Background: the lower surface of a survey drone's right wing, bonded to a foam core, ribs and spars. With the upper skin it forms the box that resists twisting.

Datum: the root's leading edge; x outboard, y aft.
- Chord 462 mm at the root, 132 mm at x = 592, with the tip's leading edge 396 mm further aft.
- The elevon is 420 mm long. Its hinge, 37 mm ahead of the trailing edge, has its middle at x = 295, y = 458 and is swept 6.4 degrees. The elevon turns 20 degrees each way.
- A servo cover of 62 × 60 mm, parallel to the hinge, is centred at x = 293, y = 363.
- A fin bracket, 8 mm thick, passes through at the tip between y = 425 and 486.
- The foam has slots up to 13 mm wide, and from beneath a channel 18.6 mm wide for the joining tube's sleeve and one 20 mm wide for the servo's lead, which opens into a slot beside it. At the root it has pockets up to 33 mm wide for the wing's fastenings.
- Dark paint in the sun heats it by 55 K, and it must stay smooth.
- The finished trailing edge should be about 1.2 mm thick.

Two skins meet at a 1.2 mm trailing edge, so each is 0.6 mm thick. The question is whether so thin a sheet stays flat when hot. Over a 13 mm slot I estimate that it buckles at 12.6 MPa, against up to 8.2 MPa from the sun where the spars keep it from growing (65 × 10⁻⁶ × 55 × 2300 MPa). A pull-up stretches the lower skin, so it adds no compression along the span. Over the 18.6 mm channel the same estimate falls to about 6 MPa, and over the 20 mm one, which also opens into a slot, to about 5 MPa or less, so the skin alone may ripple there, and over the root's pockets too. I therefore ask the core's designer to close these channels with 3 mm foam, and the pockets with 6 mm, before the skin is bonded on. All of it is glued in flush with the core. The 3 mm foam fits the 3.4 mm left under the sleeve's outer end, and is cut out for the spar cap and the rib that cross there. The slots must also keep 3 mm clear of the pockets and of the 20 mm channel, so that the foam has core to be glued to. Bonded to 3 mm of such foam, with a modulus of about 10 MPa, the skin is 3.8 times as stiff in bending (41 + 23 + 95 = 159 N mm against 41). Over 20 mm the estimate then rises from 5 to 19 MPa, and even if the foam's give in shear took half of that, it would stay above 8.2 MPa. Over a 33 mm pocket 3 mm would raise it only from 2 to about 7.5 MPa. With 6 mm, for which there is room under the fastenings, the skin is about 20 times as stiff (41 + 180 + 626 = 847 N mm), which gives about 40 MPa, or 20 if half is lost. The fillings belong to the core, so the model shows the skin alone. The servo's bay stays open. All of this is still to be tested.

Polycarbonate forms well over a shallow mould, takes knocks and is cheap to replace. The skin is vacuum-formed whole and then trimmed on a router.

The elevon's cut-out is 421.8 mm long, so 0.9 mm stays free at each end. Its front edge lies 0.4 mm ahead of the hinge axis, close enough to cover most of the gap.

The servo opening is 0.3 mm larger all round than its cover. At the tip a notch 63 mm long and 8.5 mm deep lets the bracket through. The inner corners of elevon cut-out and notch have a 1.5 mm radius, so they do not start cracks.

The model, in CadQuery:

```python
"""Right lower skin. The origin is the root's leading edge, with Y aft and Z up.

It is drawn with X outboard and mirrored at the end, so in the result outboard is -X.
"""

import math
import cadquery as cq

HATCH_GAP = 0.3
PANEL, ROOT_CHORD, TIP_CHORD, TIP_SETBACK = 592, 462, 132, 396
WASHOUT, REFLEX = 6.5, 5  # the wedge in which each section ends is turned up
POLE_STATIONS = (0, 0, 0.13, 0.45, 0.75, 1)  # Bezier poles of the section, as shares of the chord ahead of the hinge spar
POLE_HEIGHTS = ((13, 21, 14), (4, 2, 3))  # at root and tip
SKIN = 0.6
ELEVON_MIDDLE, ELEVON_LENGTH, ELEVON_CHORD, HINGE_HEIGHT, EDGE_THICK = 291, 420, 37, 6, 2 * SKIN
ELEVON_GAP = 0.9
SKIN_EDGE = -0.4
TRIM_CORNER = 1.5
HINGE_SPAR = (-15.5, -3.5)
FLANGE = [(425, -5), (486, -2), (486, -38), (446, -38), (425, -13)]  # y, z
FLANGE_ROOT = 8
COVER_CENTRE = (-13, -94)
COVER_SIZE = (62, 60)
COVER_CORNER = 3
HINGE_SWEEP = math.degrees(math.atan2(TIP_SETBACK + TIP_CHORD - ROOT_CHORD, PANEL))
HINGE_LINE = cq.Plane(
    cq.Location(
        (ELEVON_MIDDLE, ROOT_CHORD + ELEVON_MIDDLE * math.tan(math.radians(HINGE_SWEEP)), 0), (0, 0, 1), HINGE_SWEEP
    )
    * cq.Location((0, -ELEVON_CHORD, 0))
)  # in the wing frame
TIP_DROP = TIP_CHORD * math.tan(math.radians(WASHOUT)) - ELEVON_CHORD * math.tan(math.radians(REFLEX))  # of the leading edge


def wedge(v):
    """Half the thickness of the straight wedge in which the section ends."""
    return (HINGE_HEIGHT - (HINGE_HEIGHT - EDGE_THICK) * v / ELEVON_CHORD) / 2


def on_wedge(v, inset=0):
    """The height of the wedge's lower face, v behind the hinge."""
    return v * math.tan(math.radians(REFLEX)) - (wedge(v) - inset)


def leading_edge(x):
    return TIP_SETBACK * x / PANEL


def behind_hinge(x, v):
    """The y, at span station x, of the line that lies v behind the hinge."""
    sweep = math.radians(HINGE_SWEEP)
    return ROOT_CHORD + x * math.tan(sweep) + (v - ELEVON_CHORD) / math.cos(sweep)


def poles(x, inset):
    """Poles (y, z) of the lower curve at station x, from the leading edge to the hinge spar."""
    front, rear, hinge = leading_edge(x), behind_hinge(x, HINGE_SPAR[0]), behind_hinge(x, 0)
    stations = [front + share * (rear - front) for share in POLE_STATIONS]
    rises = [0, *(root + (tip - root) * x / PANEL - inset for root, tip in zip(*POLE_HEIGHTS))]
    heights = [-rise - TIP_DROP * x / PANEL * (hinge - y) / (hinge - front) for y, rise in zip(stations, rises)]
    heights += [on_wedge((y - hinge) * math.cos(math.radians(HINGE_SWEEP)), inset) for y in stations[-2:]]
    return [(y + 1.2 * inset * (y == front), z) for y, z in zip(stations, heights)]


def skin_section(x):
    outer, inner = poles(x, 0), poles(x, SKIN)
    edge = behind_hinge(x, ELEVON_CHORD)
    return (
        cq.Workplane("YZ", origin=(x, 0, 0))
        .bezier(outer)
        .lineTo(edge, on_wedge(ELEVON_CHORD))
        .lineTo(edge, on_wedge(ELEVON_CHORD, SKIN))
        .lineTo(*inner[-1])
        .bezier(inner[::-1])
        .close()
        .val()
    )


def spanwise(section, x0, x1):
    """A loft from x0 to x1 through sections that stand 40 apart at most."""
    bays = math.ceil((x1 - x0) / 40)
    return cq.Solid.makeLoft([section(x0 + (x1 - x0) * k / bays) for k in range(bays + 1)])


def cutout(plane, centre, length, width, corner):
    """A rounded rectangle in plan, tall enough to pass through the skin."""
    return cq.Workplane(plane).center(*centre).box(length, width, 100).edges("|Z").fillet(corner)


FLANGE_NOTCH = (FLANGE[0][0] - 1, FLANGE[1][0] + 1)

# what is routed out of the formed skin
cover = cutout(
    HINGE_LINE, COVER_CENTRE, COVER_SIZE[0] + 2 * HATCH_GAP, COVER_SIZE[1] + 2 * HATCH_GAP, COVER_CORNER + HATCH_GAP
)
flange = cutout(
    "XY", (PANEL, sum(FLANGE_NOTCH) / 2), 2 * FLANGE_ROOT + 1, FLANGE_NOTCH[1] - FLANGE_NOTCH[0], TRIM_CORNER
)
elevon = cutout(
    HINGE_LINE, (0, SKIN_EDGE + ELEVON_CHORD), ELEVON_LENGTH + 2 * ELEVON_GAP, 2 * ELEVON_CHORD, TRIM_CORNER
)

piece = cq.Workplane(obj=spanwise(skin_section, 0, PANEL)).cut(cover).cut(flange).cut(elevon)

result = piece.mirror("YZ")
```
